Four M8 tie rods hold a robot's top plate above a battery shelf. Each rod needs a distance piece round it, and these set the plate's height: 526 mm from the shelf's upper face to the plate's underside.

Lamp modules stand under the same plate with only 1.5 mm of play, so the four of one robot have to match. The rods pass 8.5 mm holes in the shelf and 9 mm ones in the plate. Allow 3 kN of clamping force for each rod, on top of a few kilograms of electronics. It is dry inside and air-cooled. Yearly need: 400.

The job is a straight compression strut with a rod through it, so it is sawn tube in 6063-T6 with no other work. The four of one robot are cut against the same stop, which keeps the top plate level and guards the modules' 1.5 mm of play.

Buckling chooses the size. Counted as pinned at both ends, a 12 × 1.5 mm tube of this length would buckle at about 1.7 kN, below the 3 kN clamp. A 16 × 3 mm tube has a second moment of 2,730 mm⁴, so π² × 69,000 × 2,730 / 526² = 6.7 kN.

Its 10 mm bore slips over the M8 rod, and its end ring bears on shelf and plate all round their holes. The clamp presses it with 3,000 / 123 = 24 MPa.

The model, in build123d:

```python
"""Pillar."""

from build123d import *

BASE_Z = 70
BASE_T = 10
BASE_TOP = BASE_Z + BASE_T
TOP_Z = 1094
SPACER_L = 240
SHELF_T = 4
SHELF_Z = BASE_TOP + SPACER_L
BATTERY_Z = SHELF_Z + SHELF_T
SPINE_Z = BATTERY_Z + SPACER_L + SHELF_T
PILLAR_D, PILLAR_WALL, PILLAR_L = 16, 3, TOP_Z - SPINE_Z  # on the tie rods; they set the top plate's height
ON_FLOOR = (Align.CENTER, Align.CENTER, Align.MIN)
outside = PILLAR_D
bore = PILLAR_D - 2 * PILLAR_WALL
length = PILLAR_L
edge = 0

with BuildPart() as ring:
    Cylinder(outside / 2, length, align=ON_FLOOR)
    Hole(bore / 2)
    if edge:
        chamfer(ring.edges().filter_by(GeomType.CIRCLE), edge)

result = ring.part
```
